Lamps on a quadcopter's flight board, top face z 33.9, must glow red through windows in the canopy, and this lens spreads their light and closes the windows from inside. From the craft's centre at ground level, nose toward −y, the canopy's skin is 1.1 mm thick and stands on z 30 in rounded sections whose outer half width and top z are 10.5/36.6 at y −62, 12/38.2 at −46, 14.6/39.8 at −30, 18.4/41 at −17, 25/42 at −6, 28.6/42.5 at 4, 27.4/42.4 at 14 and 22.2/41.4 at 28. Windows reach from y −57 to 18 and out to x ±26, 3.9 mm posts pass at (±9.6, −19), bosses for 1.7 mm screws hang from a raised hood, under which the skin is open, and end at z 41.3 at (0, −5) and (0, 9), a camera needs the nose free below z 33.2, and 60,000 lenses a year are required.

One lens behind all the windows needs two screws, where separate panes would each need fixing. I mould it in red polycarbonate, which is clear and survives a crash behind an open window.

Its outer face follows the canopy's inner face with a gap of 0.15 mm, so the two don't fight when screwed together. The wall is 1.2 mm. In plan it runs from y −58.5 to 21, past the windows' edges, so no gap shows. Its lower edge stops at z 33.6, above the camera's space.

Two round pads on the centre line meet the bosses at z 41.3. They are 1.3 mm thick with flat undersides for the screw heads, since the curved skin would tip them. Two holes of 4.3 mm clear the posts by 0.2 mm a side.

The part in CadQuery (millimetres):

```python
"""Light lens."""

import math
import cadquery as cq

DRAFT = 0.6
DECK_Z = 30
SHELL = 1.1
CLEAR_D = 1.9
BOSS_D = 3.6
HEAD_ROOM_D = 3.7
HUB_TOP_Z = 50
CANOPY = [(-62, 10.5, 36.6, 4), (-46, 12, 38.2, 3.8), (-30, 14.6, 39.8, 3.4), (-17, 18.4, 41, 3.1), (-6, 25, 42, 3), (4, 28.6, 42.5, 3), (14, 27.4, 42.4, 2.8), (28, 22.2, 41.4, 2.6), (43, 17.6, 39.6, 3)]
LENS_PLAN = [(7, -58.5), (9.6, -44), (12.4, -33), (17.4, -17), (23.4, -7), (27.4, 3), (25.4, 14), (20, 21)]
LENS_GAP, LENS_T = 0.15, 1.2
LENS_SCREWS, LENS_PAD_Z, LENS_PAD_T = [(0, -5), (0, 9)], 41.3, 1.3
CANOPY_SCREWS = [(9.6, -19), (-9.6, -19)]
CAMERA_NOTCH_Z = 33.2


def mirrored(half):
    """A closed outline from its half at x >= 0."""
    return [*half, *((-x, y) for x, y in reversed(half) if x)]


def bores(places, d, z0, z1):
    """Round tools for holes, d across, from z0 up to z1."""
    return cq.Workplane(origin=(0, 0, z0)).pushPoints(places).circle(d / 2).extrude(z1 - z0)


def count_to(values, limit):
    """How many of the rising values are not above the limit."""
    return sum(value <= limit for value in values)


def arch(y, half, top, power, base):
    """One section of a sculpted cover: a superellipse over base, leaning in by 2.5 degrees."""
    high, lean = top - base, math.tan(math.radians(2.5)) * (top - base)
    turns = [k * math.pi / 400 for k in range(401)]
    rise = [abs(math.sin(t)) ** (2 / power) if 0 < k < 400 else 0 for k, t in enumerate(turns)]
    fine = [cq.Vector((half - lean * r) * math.copysign(abs(math.cos(t)) ** (2 / power), math.cos(t)), y, base + high * r) for t, r in zip(turns, rise)]
    run = [0]
    for a, b in zip(fine, fine[1:]):
        run.append(run[-1] + (b - a).Length)
    spots = [(count_to(run, s) - 1, s) for s in (run[-1] * k / 16 for k in range(1, 16))]
    points = [fine[0], *(fine[i] + (fine[i + 1] - fine[i]) * ((s - run[i]) / (run[i + 1] - run[i])) for i, s in spots), fine[-1]]
    ways = [cq.Vector(-lean, 0, way * high).normalized() * (run[-1] / 16) for way in (1, -1)]
    return cq.Wire.assembleEdges([
        cq.Edge.makeSpline(points, tangents=ways, parameters=list(range(17)), scale=False),
        cq.Edge.makeLine(fine[-1], fine[0]),
    ])


def faired(rows, count):
    """Rows at even steps, on curves that pass through the given ones and never overshoot them."""
    steps = [b[0] - a[0] for a, b in zip(rows, rows[1:])]
    rates = [[(v - u) / h for u, v in zip(a, b)] for a, b, h in zip(rows, rows[1:], steps)]
    slopes = [rates[0], *([2 * p * q / (p + q) if p * q > 0 else 0 for p, q in zip(a, b)] for a, b in zip(rates, rates[1:])), rates[-1]]
    out = []
    for i in range(count):
        y = rows[0][0] + i * sum(steps) / (count - 1)
        k = min(count_to([r[0] for r in rows], y), len(steps)) - 1
        t, h = (y - rows[k][0]) / steps[k], steps[k]
        out.append([(1 + 2 * t) * (1 - t) ** 2 * a + t * (1 - t) ** 2 * h * p + t * t * (3 - 2 * t) * b + t * t * (t - 1) * h * q
                    for a, b, p, q in zip(rows[k], rows[k + 1], slopes[k], slopes[k + 1])])
    return out


def sculpted(rows, base, inset, front, rear):
    """A smooth body along y, inset from its skin; front and rear move its ends inward."""
    rows = faired([(rows[0][0] + front, *rows[0][1:]), *rows[1:-1], (rows[-1][0] - rear, *rows[-1][1:])], 14)
    near = [(rows[max(k - 1, 0)], rows[min(k + 1, len(rows) - 1)]) for k in range(len(rows))]
    thick = [[inset * math.hypot(1, (b[i] - a[i]) / (b[0] - a[0])) for i in (1, 2)] for a, b in near]
    return cq.Solid.makeLoft([arch(y, half - side, top - crown, power, base) for (y, half, top, power), (side, crown) in zip(rows, thick)])


def canopy_room(inset):
    """The room under the canopy's skin, open below and at the nose."""
    return cq.Workplane(obj=sculpted(CANOPY, DECK_Z - 1, inset, -1, -0.5))


LENS_INSET = SHELL + LENS_GAP

plan = (
    cq.Workplane(origin=(0, 0, CAMERA_NOTCH_Z + 0.4))
    .polyline(mirrored(LENS_PLAN))
    .close()
    .extrude(HUB_TOP_Z - CAMERA_NOTCH_Z - 0.4)
)

boss_r = (BOSS_D + 1) / 2
boss = cq.Solid.makeCone(boss_r, boss_r - LENS_PAD_T * math.tan(math.radians(DRAFT)), LENS_PAD_T)
bosses = (
    cq.Workplane(origin=(0, 0, LENS_PAD_Z - LENS_PAD_T))
    .pushPoints(LENS_SCREWS)
    .eachpoint(lambda loc: boss.moved(loc))
)

result = (
    canopy_room(LENS_INSET)
    .intersect(plan)
    .cut(canopy_room(LENS_INSET + LENS_T))
    .union(bosses)
    .cut(bores(LENS_SCREWS, CLEAR_D, DECK_Z, LENS_PAD_Z))
    .cut(bores(LENS_SCREWS, HEAD_ROOM_D, DECK_Z, LENS_PAD_Z - LENS_PAD_T))      # flat seats for the screws' heads
    .cut(bores(CANOPY_SCREWS, BOSS_D + 0.7, DECK_Z, HUB_TOP_Z))
)
```
